- Closes a trimmer head from below and guides the bolt that feeds its line.
- Datum: the spindle's axis; z 0 is the head's lower rim, z up, in mm.
- The head's wall runs from radius 24.6 to 27; an M3 screw enters its core on the axis.
- At x 24 to 27.6 the wall has a slot 6.7 wide. An eyelet sits in it, with its underside at z 6.2.
- The spool turns above z 3.3, on a hub of radius 6.5 to 8.
- On the other side a zinc bolt, 6 wide and 8.5 long, slides from radius 8 outward by 2. A spring, 2.6 across and 5.9 long, pushes it back.
- At 7000 rpm the bolt presses outward with 8 N, and the line's pull loads it sideways with about as much.
- The head may touch down on soil and stones.
- 40,000 a year, plus spares.

The cap hits stones at 7000 rpm, so it is plain PA6, which is tougher than a glass-filled grade, and injection moulded.

Its floor is 2.4 mm thick. Below it a ring reaches 5.5 mm under the head's rim; the head slides on that, and the screw's head stays about 1.5 mm higher.

Above the floor, a collar of radius 6.6 to 8 mm ends 0.2 mm under the spool's hub and carries it. A second ring lies just inside the head's wall. A tongue enters the slot, keys the cap to the head and ends 0.05 mm under the eyelet, which therefore can't drop out.

Opposite runs the bolt's channel, 6.3 mm wide between walls of about 1.5 mm. It narrows to 2.9 mm for the spring, and the two shoulders stop the bolt after 2 mm. So the 8 N go into the cap and the spring is never crushed. All of it draws along the axis.

CAD program (FreeCAD, mm):

```python
"""Head cap. Here z is the height above the lawn: the head's lower rim, z 0 in the brief, lies at z 47."""

import math
import FreeCAD as App
import Part
from FreeCAD import Vector

LINE_Z = 56


def prism(x0, y0, x1, y1, z0, z1, draft=1.0):
    """The rectangle at z0, drawn to z1; it narrows on the way by the draft, or widens if that is negative."""
    d = (z1 - z0) * math.tan(math.radians(draft))
    # A wedge tapers along y, so it is stood up afterwards
    wedge = Part.makeWedge(x0, z0, -y1, -y1 + d, x0 + d, x1, z1, -y0, -y0 - d, x1 - d)
    return wedge.rotated(Vector(0, 0, 0), Vector(1, 0, 0), 90)


def turned(profile):
    """An (r, z) profile turned about z."""
    points = [Vector(r, 0, z) for r, z in profile]
    face = Part.Face(Part.makePolygon(points + points[:1]))
    return face.revolve(Vector(0, 0, 0), Vector(0, 0, 1), 360)


HEAD_R = 27
HEAD_LOW = 47
EYELET, EYELET_X = (3, 5.6, 8), (24, 27.6)  # bore, barrel and flanges across; the flat wall that it sits in
SPOOL_Z = (50.3, 52, 53.4, 60.1, 61.5)
BOLT = (8, 16.5)
BOLT_W = 6
BOLT_TRAVEL = 2
FEED_SPRING = (0.25, 2.6, 5.9)

z, deck = HEAD_LOW, SPOOL_Z[0] - 0.2
part = turned([(1.7, z), (6.6, z), (6.7, deck), (BOLT[0] - 0.1, deck), (BOLT[0], z), (HEAD_R - 4.6, z), (HEAD_R - 4.5, deck), (HEAD_R - 3.2, deck), (HEAD_R - 3.1, z), (HEAD_R + 1, z),
               (HEAD_R + 1, z - 2.2), (HEAD_R - 3, z - 2.2), (HEAD_R - 3.5, z - 5.5), (HEAD_R - 5.7, z - 5.5), (HEAD_R - 6, z - 2.4), (1.7, z - 2.4)])

# A tongue keys it to the head and closes the slot under the eyelet; opposite lies the channel for the feed bolt and its spring
tongue = prism(EYELET_X[0] + 0.5, -3.1, EYELET_X[1] - 0.3, 3.1, z, LINE_Z - EYELET[1] / 2 - 0.05, draft=3)
channel = prism(3.9 - HEAD_R, -BOLT_W / 2 - 1.7, -6.6, BOLT_W / 2 + 1.7, z, deck)
channel = channel.cut(Part.makeCylinder(BOLT[0] - 0.5, deck - z, Vector(0, 0, z)))
part = part.fuse(tongue).fuse(channel).removeSplitter()

part = part.cut(prism(-BOLT[1] - BOLT_TRAVEL, -BOLT_W / 2 - 0.15, -BOLT[0], BOLT_W / 2 + 0.15, z, deck, draft=-1))
part = part.cut(prism(-BOLT[1] - FEED_SPRING[2], -1.45, -BOLT[1], 1.45, z, deck, draft=-1))

result = part.removeSplitter()
Part.show(result)
```
